Needed: the rolling element of a small swivel caster, ten a year, for a robot on smooth indoor floors.

- It turns on a fixed 3 mm steel pin, whose axis is 12 mm above the floor and 7 mm behind the swivel axis.
- The fork's pocket is 18.6 mm wide and leaves a radius of 13 mm free round the pin.
- Load: up to 45 N on a ramp.
- Speed: 0.5 m/s.
- The caster swings right round whenever the robot reverses, and should do so with little scrubbing.
- No lubrication, and no marks on the floor.

The axle height sets the diameter at 24 mm. What remains is the shape across the width and how it runs on the pin.

I make it a barrel, 24 mm in the middle and 20 mm at the ends. On a hard floor it then touches only near its middle, so it pivots there instead of dragging two edges round. It is 18 mm wide, which leaves 0.6 mm of side play in the fork.

Turned acetal needs no separate bearing. On the 3 mm pin, 45 N gives 45/(3 x 18) = 0.8 MPa. At 0.5 m/s the roller makes 6.6 turns a second, so the bore slides at 0.065 m/s. The product, 0.05 MPa m/s, is modest for dry acetal on steel. The bore is reamed to 3.1 mm.

The model, in FreeCAD:

```python
"""Caster roller."""

import FreeCAD as App
import Part
from FreeCAD import Vector

ROLLER_D = 24
ROLLER_END_D = 20
ROLLER_W = 18
ROLLER_BORE = 3.1

bore, end = ROLLER_BORE / 2, ROLLER_W / 2
crown = Part.Arc(
    Vector(ROLLER_END_D / 2, 0, -end),
    Vector(ROLLER_D / 2, 0, 0),
    Vector(ROLLER_END_D / 2, 0, end),
).toShape()
sides = Part.makePolygon([
    Vector(ROLLER_END_D / 2, 0, end),
    Vector(bore, 0, end),
    Vector(bore, 0, -end),
    Vector(ROLLER_END_D / 2, 0, -end),
])
profile = Part.Face(Part.Wire([crown] + sides.Edges))
roller = profile.revolve(Vector(0, 0, 0), Vector(0, 0, 1), 360)

result = roller
Part.show(result)
```
